Here is a small wearing part for the foot of a 78 mm hydraulic ram. The ram has two outside grooves, each 74 mm at the floor and 15 mm wide, and each takes a pair of these parts. They centre the ram in its 82 mm honed steel bore over 275 mm of travel.

On the way they pass a 22 mm hole in that bore without catching. Oil has to get past them lengthwise at all times. They go on by hand before the ram enters the bore.

At the end of the stroke the upper pair runs against a stop ring, 78.6 mm inside with a 25 degree gap, and pushes on it with 86 kN, or 129 kN at proof test. Side load is light. With four in each cylinder, that makes 6,000 a year.

The part must slide on steel yet take a hard axial push, which rules out soft guide strip. Ductile iron, grade EN-GJS-700-2, does both. Against the stop ring it sees about 260 MPa at 86 kN and 390 at proof, under its yield of about 420; that margin is thin and needs testing.

A ring is turned 74 inside, 81.9 outside and 14.9 wide, then milled in two. It has 0.05 mm a side in the bore, and the bore holds the loose halves in their groove.

The cutter leaves 6 mm between the halves at each side. Those two gaps, each open 6 mm wide and 2 mm high between ram and bore, are the oil's way past. Both outer edges taper by 0.15 over 1 mm, to ride over the edge of the hole in the bore.

The part in CadQuery (millimetres):

```python
"""Guide half 78."""

import cadquery as cq

FIT = 0.1  # play of a running or slip fit, across the diameter or the width
RODS = (78, 63, 48)  # first stage, second stage, plunger; over the chrome
GAP = 2  # oil gap between a stage and the bore round it
GUIDE_W, GUIDE_SINK, GUIDE_GAP = 15, 2, 6  # the gap between two halves passes the oil
GUIDE_EDGE, GUIDE_LEAD = 0.15, 1  # lead-in at both edges


def make_guide_half(rod):
    r, b, width = rod / 2 + GAP - FIT / 2, rod / 2 - GUIDE_SINK, GUIDE_W - FIT
    ring = (
        cq.Workplane("XZ")
        .polyline([
            (b, 0),
            (r - GUIDE_EDGE, 0),
            (r, GUIDE_LEAD),
            (r, width - GUIDE_LEAD),
            (r - GUIDE_EDGE, width),
            (b, width),
        ])
        .close()
        .revolve(360, (0, 0), (0, 1))
    )
    side = cq.Workplane("YZ").workplane(offset=GUIDE_GAP / 2).rect(4 * r, 4 * r).extrude(r)
    return ring.intersect(side)


result = make_guide_half(RODS[0])
```
